The removable noodle cutter of a pasta machine hangs by its front wall. That wall also leads the sheet to the first pair of cutting rollers.

Positions are from the front roller's axis, backward and up.

- Roller 15.8 mm across; the sheet enters 7.4 mm behind its axis.
- Side plates 150 mm apart, 1.2 mm thick, with holes for this part: 3 mm at (3.0, 9.5) and (-8.9, 8.1), 3.3 mm at (-0.8, -10.2).
- A 2 mm steel hanger lies against the wall's front face, which slopes at 58° and passes 9.8 mm from the axis. The plates' front edges pass at 10.9 mm.
- A comb passes 3.5 mm behind the axis at 10 mm down.
- Load: the 1.2 kg cutter, whose weight acts about 20 mm behind the axis, and 20 N up or down on its crank, 175 mm from the middle and up to 138 mm behind the axis.
- Dough touches it; it is brushed clean.
- 100,000 a year.

This wall carries the cutter, so it is stiffer than a mere cover: 1.2 mm S355 sheet, folded in a progressive die. The hanger is welded to its slope, and both are then chromed together.

The load at the crank-side end is 20 × 250/150 + 6 = 39 N. The crank and the weight also tilt the wall, for they act behind its top tabs: 20 × 141 + 12 × 23 = 3,100 N·mm. If the two top tabs at one end took all of that over the 12 mm between them, the worse one would carry 3,100/12 + 39/2 = 280 N. A tab is 2.7 × 1.2 mm, so it would see 86 MPa in shear; S355 yields at about 205 MPa.

The section wraps the roller in four legs. The top leg clears it by 0.6 mm and ends 2.4 mm short of the entry, so the sheet drops straight into the rollers. The sloping leg clears it by 0.7 mm and gives the hanger about 15 mm of flat height. A short bottom leg turns back and stiffens the lower edge, stopping before the comb.

Two tabs on the top leg fix the wall's angle. The third lies beyond the bends, where the angles' scatter adds up; the 3.3 mm hole allows for that.

The model, in FreeCAD:

```python
"""Nose guard.

X runs backward, Y up and Z along the rollers, from the middle; the front roller's axis is at X 42.5, Y 100.5.
"""

from math import atan2, cos, degrees, radians, sin, sqrt
import FreeCAD as App
import Part
from FreeCAD import Vector


def polar(start, length, angle):
    return start[0] + length * cos(radians(angle)), start[1] + length * sin(radians(angle))


WIDTH = 150
SIDE = WIDTH / 2
SLOPE = 58  # of the body's back and the cutter's front
TAB_FIT, TAB_L, TAB_LEAD, STOUT_HOLE = -0.05, 1.5, 0.6, 3
REAR_T, NOSE_T, SLIDE_T, SLIDE_PLAY = 1.5, 1.2, 2, 0.2  # the machine's back wall, this wall, the sheet of the slide between them, and its play
CREST, HANG_GAP = (18.8, 102.2), 4 * SLIDE_T + 3 * SLIDE_PLAY
CUTTER_CREST = polar(CREST, HANG_GAP + (REAR_T + NOSE_T) / 2, 90 - SLOPE)
NOSE_GUARD = dict(line=[(47.5, 110.2), (30.2, 108.2), polar(CUTTER_CREST, 3, -SLOPE), polar(CUTTER_CREST, 20.5, -SLOPE),
                        (43.8, 90.4)], t=NOSE_T, r=NOSE_T, tabs=[(0, 2), (0, 14), (3, 3.6)], hole=STOUT_HOLE)


def leg_ways(line):
    """Direction of each leg of a strip."""
    return [degrees(atan2(b[1] - a[1], b[0] - a[0])) for a, b in zip(line, line[1:])]


def strip_side(line, offset):
    """The strip's line moved to its left, with sharp corners."""
    ways = leg_ways(line)
    return [polar(point, offset / cos(radians((b - a) / 2)), (a + b) / 2 + 90)
            for point, a, b in zip(line, ways[:1] + ways, ways + ways[-1:])]


def folded_strip(line, t, r, **_):
    """A folded strip, whose bends all turn left."""
    inside, outside = strip_side(line, t / 2), strip_side(line, -t / 2)
    points = [Vector(x, y, -SIDE) for x, y in inside + outside[::-1]]
    body = Part.Face(Part.makePolygon(points + points[:1])).extrude(Vector(0, 0, WIDTH))
    for corners, radius in ((inside, r), (outside, r + t)):
        for x, y in corners[1:-1]:
            middle = Vector(x, y, 0)
            edge = min(body.Edges, key=lambda e: e.CenterOfMass.distanceToPoint(middle))
            body = body.makeFillet(radius, [edge])
    return body


def tab_places(line, tabs, **_):
    """Centre and direction of each end tab."""
    ways = leg_ways(line)
    return [(polar(line[leg], along, ways[leg]), ways[leg]) for leg, along in tabs]


def tab_width(t, hole, fit=TAB_FIT, **_):
    """A tab's diagonal is its hole's diameter plus the fit."""
    return sqrt((hole + fit) ** 2 - t ** 2)


strip = NOSE_GUARD

tab_w, tab_t, tab_h = tab_width(**strip), strip["t"], WIDTH + 2 * TAB_L
tab = Part.makeBox(tab_w, tab_t, tab_h, Vector(-tab_w / 2, -tab_t / 2, -tab_h / 2))
tab = tab.makeChamfer(TAB_LEAD, [e for e in tab.Edges if abs(e.tangentAt(e.FirstParameter).y) > 0.99])

tabs = [tab.rotated(Vector(0, 0, 0), Vector(0, 0, 1), way).translated(Vector(x, y, 0))
        for (x, y), way in tab_places(**strip)]

result = folded_strip(**strip).multiFuse(tabs).removeSplitter()
Part.show(result)
```
